A lidar looks out of a slot that runs round a robot's nose. We need the wall that closes the slot behind it and hides the frame. Datum: the robot's middle at floor level, nose at negative y.

The lidar is 50 across, at x 0, y −290, and should see at least 225 degrees. The slot lies between the ABS nose cover's top, z 146, and a steel ceiling at z 196; the wall is carried by the nose cover only. At the sides it should end close to the body cover, which starts at x ±232, y −89.

Behind it, frame walls begin at x ±104 to 106, y −190. No load but a cleaning cloth. 400 a year.

A straight wall across the slot would have to stay ahead of the frame walls, and would leave a gap of about 100 mm to the body cover at each side. So I bend it: a flat middle at y −247, out to x ±62, then two wings that run back at 43 degrees to y −92 near the body cover.

The bends limit the view. They lie 43 mm behind the lidar's centre and 62 mm aside, or 35 degrees, which gives 180 + 70 = 250 degrees. The wings pass about 9 mm clear of the frame walls.

With no load, 3 mm ABS sheet is enough. It is cut flat and bent hot on two lines, which needs no mould. The same plastic as the nose cover lets it be cemented on edge to the cover's top. At 49.5 mm high it stays just under half a millimetre clear of the steel ceiling, so nose and ceiling can be fitted separately.

The part in FreeCAD (millimetres):

```python
"""Slot wall. x and y are the robot's; z = 0 is the wall's lower edge, on the nose cover's top."""

import FreeCAD as App
import Part
from FreeCAD import Vector
import math

BODY_W = 470
COVER_T = 3
SIDE_X = BODY_W / 2
NOSE_Z = 146
SLOT_Z = 196
SEAM = 0.5
SLOT_Y = -89  # where the lidar slot ends at the sides
VEE_X, VEE_Y = 62, -247  # corner of the slot's back wall


def outline(*corners):
    """A face through corners (x, y) or (x, y, radius)."""
    spots, runs = [Vector(c[0], c[1], 0) for c in corners], []
    for k, (corner, p) in enumerate(zip(corners, spots)):
        r = corner[2] if len(corner) > 2 else 0
        if not r:
            runs.append([p])
            continue
        a, b = (spots[k - 1] - p).normalize(), (spots[(k + 1) % len(spots)] - p).normalize()
        half = a.getAngle(b) / 2
        runs.append([p + a * (r / math.tan(half)), p + (a + b).normalize() * (r / math.sin(half) - r), p + b * (r / math.tan(half))])
    edges = []
    for run, following in zip(runs, runs[1:] + runs[:1]):
        if len(run) > 1:
            edges.append(Part.Arc(*run).toShape())
        edges.append(Part.LineSegment(run[-1], following[0]).toShape())
    return Part.Face(Part.Wire(edges))


def folded(t, *corners):
    """The section of a sheet t thick that lies left of the line through corners; a third number is the inside radius, else t."""
    spots = [Vector(c[0], c[1], 0) for c in corners]
    ways = [(b - a).normalize() for a, b in zip(spots, spots[1:])]
    near, far = [], []
    for corner, p, a, b in zip(corners, spots, ways[:1] + ways, ways + ways[-1:]):
        r, turn = corner[2] if len(corner) > 2 else t, a.cross(b).z
        q = p + Vector(-a.y - b.y, a.x + b.x, 0) * (t / (1 + a.dot(b)))
        bent = abs(turn) > 1e-9
        near.append((p.x, p.y, bent * (r + t * (turn > 0))))
        far.append((q.x, q.y, bent * (r + t * (turn < 0))))
    return outline(*near, *far[::-1])


def vee(back, end=SLOT_Y):
    """Corners of the slot's back wall in plan, from -x to +x, set back by so much."""
    x = VEE_X + (end - VEE_Y - back) * (SIDE_X - COVER_T - VEE_X) / (SLOT_Y - VEE_Y)
    return [(-x, end), (-VEE_X, VEE_Y + back, 6), (VEE_X, VEE_Y + back, 6), (x, end)]


wall = folded(COVER_T, *vee(0, SLOT_Y - COVER_T)).extrude(Vector(0, 0, SLOT_Z - NOSE_Z - SEAM))

result = wall
Part.show(result)
```
